Rubber flaps serve as outlet valves on a vacuum pump, and each needs something above it that limits how far it bends. There are two valves in a pump, so 8,000 a year.

The flap is 35 × 15 mm and 1.5 thick. It lies on a flat iron floor over an 8 mm port. An M4 screw, 22 mm from the port's centre and 6.5 mm from the flap's fixed end, holds flap and stop together. It tightens on a steel spacer, 8 mm across and 1.2 high, which sits in a hole in the flap.

Each valve lies in a well; the narrower well is 17 mm wide and 9 deep. The port must open fully. Gas lifts the flap twice a turn at 1,450 rpm, 48 times a second; allow 1 bar on the port. The valve stays under oil at about 70 °C.

A strip with one bend does this. It is laser-cut from 1.5 mm DC01 sheet, bent and tumbled; under oil it needs no coating.

The first 16 mm lie flat. They press the flap from 1.5 down to the spacer's 1.2 mm, which grips the rubber without crushing it. From there the strip rises at 12°. Over the port's centre that leaves the flap about 2.3 mm of lift, so π × 8 × 2.3 = 58 mm² opens round a port of 50 mm², and the stop does not throttle it. The sloping leg is 17 mm long and reaches past the port's far edge, so the flap is backed over the whole port.

The width is the flap's own 15 mm, which leaves 1 mm on each side in the narrow well. One bar on the port gives 5 N. At the 4.5 mm screw hole, 22 mm away, that is 110 N·mm on 10.5 mm of width, or 28 N/mm², low enough for endless blows.

CAD program (CadQuery, mm):

```python
"""Valve stop."""

import math

import cadquery as cq

VALVE_X = 11
FLAP_L = 35
FLAP_W = 15
STOP_FOLD = (1.5, 1.5, (16, 17), 12)


def folded(t, r, legs, angle):
    """The section of a bent strip that starts along x, its underside on z = 0."""
    a = math.radians(angle)
    outer = r + t
    return (
        cq.Workplane("XZ")
        .lineTo(legs[0], 0)
        .tangentArcPoint(
            (legs[0] + outer * math.sin(a), outer * (1 - math.cos(a))), relative=False
        )
        .polarLine(legs[1], angle)
        .polarLine(t, angle + 90)
        .polarLine(legs[1], angle + 180)
        .tangentArcPoint((legs[0], t), relative=False)
        .lineTo(0, t)
        .close()
    )


FLAP_HOLE = (FLAP_L / 2 - VALVE_X, 0)

hole = cq.Workplane("XY").pushPoints([FLAP_HOLE]).circle(2.25).extrude(FLAP_W, both=True)

result = folded(*STOP_FOLD).extrude(FLAP_W / 2, both=True).cut(hole)
```
